- Removable plate in the floor of an outdoor battery cabinet, through which four site cables enter. The joint must hold IP55.
- All sizes are from the plate's centre.
- Cables, left to right at 60 mm pitch: load 17.7 mm, alarm 11.6 mm, grid 17.7 mm, solar 11.6 mm. Each has an M32 x 1.5 gland, 36 mm across flats, screwed in from above without a locknut.
- Below: a floor window of 240 x 80 mm, surrounded by a foam gasket. Its band is 16 mm wide on a middle line of 270 x 110 mm, and 3 mm thick. It should be squeezed to 2 mm.
- Screws: four from above, at ±90 and ±55 mm, with shoulders 8 mm thick and 6 mm long that stop on the floor.
- Damp air from the plinth, -40 to +55 °C.
- 200 a year.

The shoulder screws decide the thickness. Their 6 mm less the gasket's 2 mm leaves 4 mm for the plate, and the foam is then squeezed by a third however hard the screws are driven.

Four millimetres also allow the glands to be screwed straight into the plate: 4 / 1.5 = 2.7 turns of thread. That does away with locknuts under the floor.

A powder coat would have to leave the large threads bare, so the plate is bare aluminium 5052, which withstands damp without one. It is laser cut flat, tapped and tumbled.

The outline of 300 x 140 mm covers the gasket with 7 mm to spare on every side. The four threads lie in one row. At 60 mm pitch, glands of 36 mm across flats stay at least 18 mm apart at their corners. Screw holes are 9.5 mm, for 0.75 mm of play round each shoulder.

The part in OpenSCAD (millimetres):

```openscad
// Gland plate.

$fn = 96;

STOP_HOLE = 9.5;
GLAND_T = 4;
GLAND_PLATE = [300, 140];
SITE_CABLES = [-90, -30, 30, 90];  // x on the gland plate: load, alarm, grid, solar
GLAND_SEAL = [270, 110];  // middle line of the gasket
GLAND_SCREW_X = 90;  // the screws stand in from its ends, so that the plate stays flat
GLAND_SCREWS = [for (s = [-1, 1], k = [-1, 1]) [s * GLAND_SCREW_X, k * GLAND_SEAL[1] / 2]];

module rounded_rectangle(size, r) {
    offset(r = r)
        square([size[0] - 2 * r, size[1] - 2 * r], center = true);
}

linear_extrude(height = GLAND_T)
    difference() {
        rounded_rectangle(GLAND_PLATE, 8);
        for (p = GLAND_SCREWS)
            translate(p)
                circle(d = STOP_HOLE);
        for (x = SITE_CABLES)
            translate([x, 0])
                circle(r = 16);  // tapped M32 x 1.5, IEC 60423
    }
```
